A customer's KF16 pump line meets the rubber hose of a plasma cleaner's glass chamber at this fitting, which also carries the vacuum gauge; 300 are needed a year. From the outside of the 1.5 mm rear panel, the KF16 face lies 18 out, flush with the cover's edge; the panel has a 31 opening and three M4 nuts on a 46 circle, one lowest, and inside it the hose, 12 bore, starts 23 in and must be gripped over 20. The gauge stands upright 13 in, its seat 12 above the axis, with an M10 x 1 plug 6 long and a 12 x 1.5 O-ring in a groove of 16 outside diameter; the joint must hold 27 Pa, stay free of paint and zinc, and take a 10 N m knock on the flange without loading the glass.

Knocks have to end in the panel, so flange, gauge seat and hose spigot are one piece, screwed to it. It is turned from 304 stainless bar and passivated, which keeps coatings out of the vacuum.

The KF16 neck is 20 outside and 16 inside. A 10 N m knock bends it with 10 000 / 464 mm³ = 22 MPa, about a tenth of the steel's yield.

A 58 x 3 flange spreads the load on the sheet. On the 46 circle, the screw heads stand 4 clear of the 30 mm KF rim, so a driver passes it.

The barrel is 30, to go through the opening. A flat milled 12 above its axis is 2 x √(15² - 12²) = 18 wide, enough for the gauge's 16 groove. The wall there is 7 thick, so the 6 mm plug stays out of the 10 mm bore.

The spigot, chamfered and 12.7 across, stretches the hose by 0.7.

The model, in CadQuery:

```python
"""Pump port."""

import math
import cadquery as cq

DEPTH = 300
VISOR_TOP = 26
REAR_RECESS = 18  # the cover's overhang guards the pump flange and the sockets
REAR_Y = DEPTH - VISOR_TOP - REAR_RECESS  # the rear panel's outside
CLEAR = {2.5: 2.9, 3: 3.4, 4: 4.5}  # ISO 273 clearance holes
FINE, THREAD_CHAMFER = 1, 0.7  # pitch and lead-in of the fittings' threads
EDGE = 0.4
STEM_OD = 12.7
KF_OD, KF_RECESS, KF_RECESS_H, KF_RIM, KF_TUBE, KF_BORE, KF_ANGLE = 30, 17.2, 2.5, 3, 20, 16, 15  # KF16, ISO 2861
PORT_OUT = REAR_RECESS  # the flange's face lies flush with the cover's rear edge
KF_NECK_Z = PORT_OUT - KF_RIM - (KF_OD - KF_TUBE) / 2 * math.tan(math.radians(KF_ANGLE))
PORT_FLANGE_D, PORT_FLANGE_T, PORT_PCD = 58, 3, 46
PORT_BARREL_D = 30
PORT_BARREL_L = 23
PORT_BORE = 10
HOSE_GRIP = 20
PORT_L = PORT_BARREL_L + HOSE_GRIP
GAUGE_Y, GAUGE_FLAT, GAUGE_FLAT_END, GAUGE_TAP = REAR_Y - 13, 12, -2.5, 8
PLUG_THREAD = 10

flange = cq.Workplane("XY").circle(PORT_FLANGE_D / 2).extrude(PORT_FLANGE_T).edges("%CIRCLE").chamfer(EDGE)
barrel = cq.Workplane("XY").circle(PORT_BARREL_D / 2).extrude(-PORT_BARREL_L)
# the hose's spigot
spigot = cq.Workplane("XY").circle(STEM_OD / 2).extrude(-PORT_L).faces("<Z").edges().chamfer(THREAD_CHAMFER)
# KF16 flange
kf_flange = (
    cq.Workplane("XZ")
    .polyline([
        (0, 0),
        (KF_TUBE / 2, 0),
        (KF_TUBE / 2, KF_NECK_Z),
        (KF_OD / 2, PORT_OUT - KF_RIM),
        (KF_OD / 2, PORT_OUT),
        (0, PORT_OUT),
    ])
    .close()
    .revolve(360, (0, 0, 0), (0, 1, 0))
)
gauge_flat = cq.Workplane("XY", origin=(0, GAUGE_FLAT, GAUGE_FLAT_END - PORT_BARREL_L)).box(
    PORT_BARREL_D, PORT_BARREL_D, PORT_BARREL_L, centered=(True, False, False)
)

port = (
    flange.union(barrel)
    .union(spigot)
    .union(kf_flange)
    .copyWorkplane(cq.Workplane("XY", origin=(0, 0, PORT_OUT)))
    .cboreHole(KF_BORE, KF_RECESS, KF_RECESS_H, PORT_OUT)
    .copyWorkplane(cq.Workplane("XY"))
    .hole(PORT_BORE, PORT_L)
    .cut(gauge_flat)
    .copyWorkplane(cq.Workplane("ZX", origin=(0, GAUGE_FLAT, GAUGE_Y - REAR_Y)))
    .cboreHole(PLUG_THREAD - FINE, PLUG_THREAD, GAUGE_TAP, GAUGE_FLAT)
    .copyWorkplane(cq.Workplane("XY", origin=(0, 0, PORT_FLANGE_T)))
    .polarArray(PORT_PCD / 2, -90, 360, 3)
    .hole(CLEAR[4], PORT_FLANGE_T)
)

result = port
```
